- Holds the plug-in card of a power supply behind the case's rear wall. Distances are from that wall's outer face, the case's centreline and its underside.
- Card: 67 mm wide, underside 5.8 mm up, M3 fixings 12.5 mm behind the wall and 29.5 mm each side of centre. Wires are soldered through it, so its underside needs 2 mm free.
- From 22 mm behind the wall onwards the space belongs to the socket.
- Wall: M3 threads 27.5 mm each side of centre, 11 mm up. Keep its air vents open within 21 mm of centre, and everything above 17 mm.
- Plugging pushes the card towards the wall with 80 N, and unplugging pulls as hard, both 6.6 mm up.
- The case slides on its underside; nothing may hang below it.
- Indoor, dry; 20,000 a year.

Unplugging is the hard case: 80 N pulls 4.4 mm below the wall screws and bends the upright ears at their holes. Two ears 12 mm wide, less 5.2 mm of countersink each, see 106 MPa in 1.21 mm steel. In 0.76 mm sheet it would be 269 MPa, more than soft DC01 bears.

The bracket is one DC01 pressing from a progressive die, tumbled and nickel-plated: a flat shelf with an ear folded up at each end. The ears start 21.5 mm from centre and stop at 16.5 mm, within the limits set for the vents. When the card is pushed in, they bear flat on the wall, so the screws are not loaded.

The shelf's underside is 1.8 mm up, clear of whatever the case slides on. Its two 4.2 mm holes take clinched standoffs 4 mm high, which set the card at 5.8 mm and leave 2.8 mm under it for the solder joints. Between the ears the shelf's edge is set back 1 mm beyond the bends, so that they fold without tearing.

CAD program (CadQuery, mm):

```python
"""Bracket."""

import math

import cadquery as cq

CSK_D = 5.2
CSK_HOLE = 4.1
EDGE_W = 67
EDGE_X = (-21, -3)
EDGE_SCREWS = [(-12.5, -29.5), (-12.5, 29.5)]
BRACKET_T, BRACKET_R, BRACKET_Z, BRACKET_EAR, BRACKET_TOP = 1.21, 0.8, 1.8, 12, 16.5
BRACKET_SCREWS = [(-27.5, 11), (27.5, 11)]
STANDOFF_D = 4.2

take, half = BRACKET_T + BRACKET_R, EDGE_W / 2
inner, back = half - BRACKET_EAR, -take - 1

plate = (
    cq.Workplane("XY", origin=(0, 0, BRACKET_Z))
    .polyline([
        (EDGE_X[0], half), (-take, half), (-take, inner), (back, inner),
        (back, -inner), (-take, -inner), (-take, -half), (EDGE_X[0], -half),
    ])
    .close()
    .extrude(BRACKET_T)
)
plate = plate.edges("|Z").edges(">>X[1]").fillet(0.8)
plate = plate.edges("|Z").edges("<X").fillet(1)
standoffs = (
    cq.Workplane("XY", origin=(0, 0, BRACKET_Z))
    .pushPoints(EDGE_SCREWS)
    .circle(STANDOFF_D / 2)
    .extrude(BRACKET_T)
)
plate = plate.cut(standoffs)

# an ear with its bend, drawn from the side
diagonal = math.sqrt(0.5)
bend_z = BRACKET_Z + take
ear = (
    cq.Workplane("XZ", origin=(0, half, 0))
    .moveTo(-take, BRACKET_Z)
    .threePointArc((-take + take * diagonal, bend_z - take * diagonal), (0, bend_z))
    .lineTo(0, BRACKET_TOP)
    .lineTo(-BRACKET_T, BRACKET_TOP)
    .lineTo(-BRACKET_T, bend_z)
    .threePointArc(
        (-take + BRACKET_R * diagonal, bend_z - BRACKET_R * diagonal),
        (-take, BRACKET_Z + BRACKET_T),
    )
    .close()
    .extrude(BRACKET_EAR)
    .edges("|X").edges(">Z")
    .fillet(2)
)

bracket = plate.union(ear).union(ear.mirror("XZ"))

# countersunk from the inner face of the ears
ear_face = cq.Plane(origin=(-BRACKET_T, 0, 0), xDir=(0, -1, 0), normal=(-1, 0, 0))
result = (
    bracket.copyWorkplane(cq.Workplane(ear_face))
    .pushPoints(BRACKET_SCREWS)
    .cskHole(CSK_HOLE, CSK_D, 90)
)
```
